Please design the lug that anchors the rear eye of a lifting actuator under the chassis of a floor scrubber. Two lugs stand side by side, one on each side of the eye, and share its load.

Take the pin's axis as datum. The pin is 7.94 mm in diameter and runs across the machine. The flat underside of an 8 mm steel chassis plate lies 33 mm above it. The actuator's eye is 16 mm wide, and the lugs' inner faces stand 17 mm apart.

The actuator pushes and pulls with up to 1,000 N, within 6° of parallel to the plate, so each lug takes 500 N. The pin turns a few degrees at each lift. Dirty water and detergent splash up here. We need 2,000 a year.

The force runs along the plate, 33 mm below it, so the lug is a short cantilever loaded in its own plane. Flat S235 does this without a bend: laser cut from 4 mm sheet, tumbled, welded to the plate and powder coated with it.

The foot is 30 mm wide. There 500 N × 33 mm gives 16.5 N m on a section modulus of 4 × 30² / 6 = 600 mm³, or 28 MPa. The flanks taper slightly to a round tip of 14 mm radius about the eye, which leaves nearly 10 mm of steel round the hole.

The hole is 8.25 mm, 0.3 mm over the pin, so the pin still goes through both lugs after welding and coating. Bearing pressure is 500 / (8 × 4) = 16 MPa, low enough for a pin that turns only a little.

The part in build123d (millimetres):

```python
"""Actuator lug, flat, with the pin's axis as z. It is drawn upside down: its foot, at y = -33, meets the underside of the chassis plate."""

import math
from build123d import *

LUG_T = 4
LUG_HIGH = 33
LUG_R = 14
EYE_D = 8


def level(z):
    """Sketch plane x, y at height z."""
    return Plane.XY.offset(z)


def outline(corners, plane=Plane.XY, grow=0):
    """A closed sketch through corners (u, v) or (u, v, radius), moved outward by grow."""
    spots = [Vector(c[0], c[1]) for c in corners]
    hand = math.copysign(1, sum(a.cross(b).Z for a, b in zip(spots, spots[1:] + spots[:1])))
    runs = []
    for k, corner in enumerate(corners):
        come, go = (spots[k] - spots[k - 1]).normalized(), (spots[(k + 1) % len(spots)] - spots[k]).normalized()
        turn = math.atan2(come.cross(go).Z, come.dot(go))
        tip = spots[k] + (come + go).cross(Vector(0, 0, hand)) * (grow / (1 + math.cos(turn)))
        radius = corner[2] + grow * hand * math.copysign(1, turn) if len(corner) > 2 and corner[2] else 0
        leg = max(radius, 0) * math.tan(abs(turn) / 2)
        runs.append((tip - come * leg, tip + go * leg, come))
    edges = []
    for (start, end, way), following in zip(runs, runs[1:] + runs[:1]):
        if (end - start).length > 1e-6:
            edges.append(Edge.make_tangent_arc(start, way, end))
        if (following[0] - end).length > 1e-6:
            edges.append(Edge.make_line(end, following[0]))
    face = Face(Wire(edges))
    return plane * (face if face.normal_at().Z > 0 else -face)


def rect(u0, v0, u1, v1, radius=0):
    return [(u0, v0, radius), (u1, v0, radius), (u1, v1, radius), (u0, v1, radius)]


def slab(corners, plane, depth, grow=0):
    """The outline drawn out along the plane's normal."""
    return Solid.extrude(outline(corners, plane, grow), plane.z_dir * depth)


def turned(profile):
    """A body of revolution about z through corners (radius, z)."""
    return Solid.revolve(outline(profile, Plane.XZ), 360, Axis.Z)


def block(x0, y0, x1, y1, low, high, radius=0):
    return slab(rect(x0, y0, x1, y1, radius), level(low), high - low)


def cut(*tools):
    """Takes bodies, or lists of them, from the piece in hand."""
    add([one for tool in tools for one in (tool if isinstance(tool, list) else [tool])], mode=Mode.SUBTRACT)


def long_hole(d, low, high, thick):
    """A slot from one centre to another, along u or v; round if they are one."""
    r = d / 2
    return Pos(low) * rod(d, 0, thick) if low == high else block(low[0] - r, low[1] - r, high[0] + r, high[1] + r, 0, thick, r)


def rod(d, low, high, lead=0):
    r = d / 2
    return turned([(0, low), (r - lead, low), (r, low + lead), (r, high - lead), (r - lead, high), (0, high)] if lead else rect(0, low, r, high))


def lug(foot, eye, radius):
    """Corners of a lug that tapers from the two ends of its foot to a round tip about its eye."""
    eye = Vector(eye)
    reaches = [Vector(spot) - eye for spot in foot]
    hand = math.copysign(1, reaches[0].cross(reaches[1]).Z)
    flanks = [reach.normalized().rotate(Axis.Z, s * hand * math.degrees(math.acos(radius / reach.length))) for reach, s in zip(reaches, (-1, 1))]
    crown = (flanks[1] - flanks[0]).normalized().rotate(Axis.Z, 90 * hand)
    tips = [eye + (flank + crown) * (radius / (1 + flank.dot(crown))) for flank in flanks[::-1]]
    return [*foot, *((tip.X, tip.Y, radius) for tip in tips)]


corners = lug([(LUG_R + 1, -LUG_HIGH), (-LUG_R - 1, -LUG_HIGH)], (0, 0), LUG_R)
bore = EYE_D + 0.25
slot = (0, 0)
thick = LUG_T

with BuildPart() as piece:
    extrude(outline(corners), thick)
    cut(long_hole(bore, slot, (0, 0), thick))

result = piece.part
```
